We need the third-stage compound gear for a toy gearbox, 60,000 a year. It turns loose on a fixed steel pin, 2.0 mm across, at about 108 rpm.

All its mates are nylon, module 0.5, 20 degrees, on one parallel axis 13 mm away. Along the pin, measured from the gearbox's middle plane:

- the driving pinion, 14 teeth, shift +0.3, tip radius 4.125 mm, runs from 0.8 to 6.2 mm;
- the driven wheel, 40 teeth, shift −0.3, tip radius 10.4 mm, runs from 6.4 to 9.2 mm.

On the same pin, another gear ends at 1.3 mm and turns ten times faster. The housing's boss faces it at 10.2 mm. The motor's pinion lies square to the pin, on the side away from the mates' axis: it is centred on the middle plane, has a tip radius of 3.125 mm and runs from 3.9 to 9.9 mm off the pin's axis. When the vehicle stalls, the driven wheel takes 0.10 N m. The gearbox is greased once, at assembly, and never opened again.

Centre distance and module give 52 teeth in each pair, so this gear has 38 teeth against the 14 and 12 against the 40. It is one acetal moulding, to run against nylon.

The 38-tooth wheel is 2 mm thick, from 3.7 to 5.7 mm, which leaves 0.7 mm to the face of the driven wheel and just under 0.6 mm to the motor's pinion. The 12-tooth pinion carries on to 10.0 mm, so it covers the driven wheel's full 2.8 mm width. At stall it passes 0.10 N m / 10 mm = 10 N, about 24 MPa at the tooth's root with a form factor of 0.3. The pinion is shifted by +0.3, which thickens its roots, and the wheel by −0.3 to match.

A slim hub fills the pin from the wheel to 1.5 mm, leaving 0.2 mm to the fast gear. That end face may rub, so the gate lies in a notch 0.5 mm deep, where its stub can't touch. The bore is 2.15 mm.

CAD program (FreeCAD, mm):

```python
"""Step gear. The pin is the z axis and z = 0 is the gearbox's middle plane; the brief's distances run toward -z."""

import math
import FreeCAD as App
import Part
from FreeCAD import Vector

DRAFT = 1.0  # degrees
PLAY = 0.2  # running and end play
MODULE, PRESSURE_ANGLE, SHIFT, BACKLASH = 0.5, 20, 0.3, 0.08
STEP_TEETH = 38
STEP_PINION = 12
PIN_D = 2.0
GEAR_ROOM, GEAR_FACE, PIN_HUB_R, PIN_BORE = 10.0, 2.0, 2.2, PIN_D + 0.15
PINION_TOOTH, WHEEL_TOOTH = (0.95, 1.35), (1.1, 1.25)  # addendum and dedendum in modules: long teeth stay in mesh with the bearings' play
CROWN_END_Y = -1.3
STEP_Y = -3.7
GATE_SINK = 0.5  # a gate on the floor of a notch keeps its vestige under the running face
GATE_NOTCH = (3.0, 1.8, GATE_SINK)
STEP_GATE = (PIN_HUB_R - 0.45, 0, CROWN_END_Y - PLAY - GATE_SINK)


def slope(degrees):
    return math.tan(math.radians(degrees))


def polar(radius, degrees):
    return Vector(radius * math.cos(math.radians(degrees)), radius * math.sin(math.radians(degrees)), 0)


def boss(radius, start, end):
    """A drafted round boss on the z axis that narrows from `start` up to `end`."""
    height = end - start
    return Part.makeCone(radius, radius - height * slope(DRAFT), height, Vector(0, 0, start))


def bore(diameter, start, end, lead):
    """A hole on the z axis, from `start` down to `end`, with a lead-in at `start`."""
    radius = diameter / 2
    hole = Part.makeCylinder(radius, start - lead - end, Vector(0, 0, end))
    return hole.fuse(Part.makeCone(radius, radius + lead, lead, Vector(0, 0, start - lead)))


def half_tooth(teeth, shift, radius):
    """Half the angle (radians) of an involute tooth at this radius."""
    involute = lambda angle: math.tan(angle) - angle
    pressure, pitch_r = math.radians(PRESSURE_ANGLE), MODULE * teeth / 2
    thick = MODULE * (math.pi / 2 + 2 * shift * math.tan(pressure)) - BACKLASH / 2
    return thick / 2 / pitch_r + involute(pressure) - involute(math.acos(min(1, pitch_r * math.cos(pressure) / radius)))


def spline(points):
    curve = Part.BSplineCurve()
    curve.interpolate(points)
    return curve.toShape()


def line(start, end):
    return Part.LineSegment(start, end).toShape()


def spur(teeth, shift):
    """An involute gear's outline, with a tooth on +x."""
    pitch_r = MODULE * teeth / 2
    addendum, dedendum = PINION_TOOTH if shift > 0 else WHEEL_TOOTH
    root, tip = pitch_r + MODULE * (shift - dedendum), pitch_r + MODULE * (shift + addendum)
    base = max(root, pitch_r * math.cos(math.radians(PRESSURE_ANGLE)))
    radii = [base + (tip - base) * t for t in (0, 0.15, 0.4, 0.7, 1)]
    at = lambda k, r, hand: polar(r, 360 * k / teeth + hand * math.degrees(half_tooth(teeth, shift, r)))
    edges = []
    for k in range(teeth):
        if base > root:
            edges.append(line(at(k, root, -1), at(k, base, -1)))
        edges.append(spline([at(k, r, -1) for r in radii]))
        edges.append(line(at(k, tip, -1), at(k, tip, 1)))
        edges.append(spline([at(k, r, 1) for r in reversed(radii)]))
        if base > root:
            edges.append(line(at(k, base, 1), at(k, root, 1)))
        edges.append(line(at(k, root, 1), at(k + 1, root, -1)))
    return Part.Face(Part.Wire(edges))


def toothed(teeth, shift, start, end):
    profile = spur(teeth, shift).translated(Vector(0, 0, start))
    return profile.extrude(Vector(0, 0, end - start))


def make_step_gear():
    wheel = toothed(STEP_TEETH, -SHIFT, STEP_Y - GEAR_FACE, STEP_Y)
    pinion = toothed(STEP_PINION, SHIFT, -GEAR_ROOM, STEP_Y - GEAR_FACE)
    hub = boss(PIN_HUB_R + 0.1, STEP_Y, CROWN_END_Y - PLAY)
    gear = wheel.multiFuse([pinion, hub]).removeSplitter()
    gear = gear.cut(bore(PIN_BORE, CROWN_END_Y - PLAY, -GEAR_ROOM, 0.2))
    length, width, depth = GATE_NOTCH
    notch = Part.makeBox(length, width, depth, Vector(*STEP_GATE) - Vector(length / 2, width / 2, 0))
    return gear.cut(notch).removeSplitter()


result = make_step_gear()
Part.show(result)
```
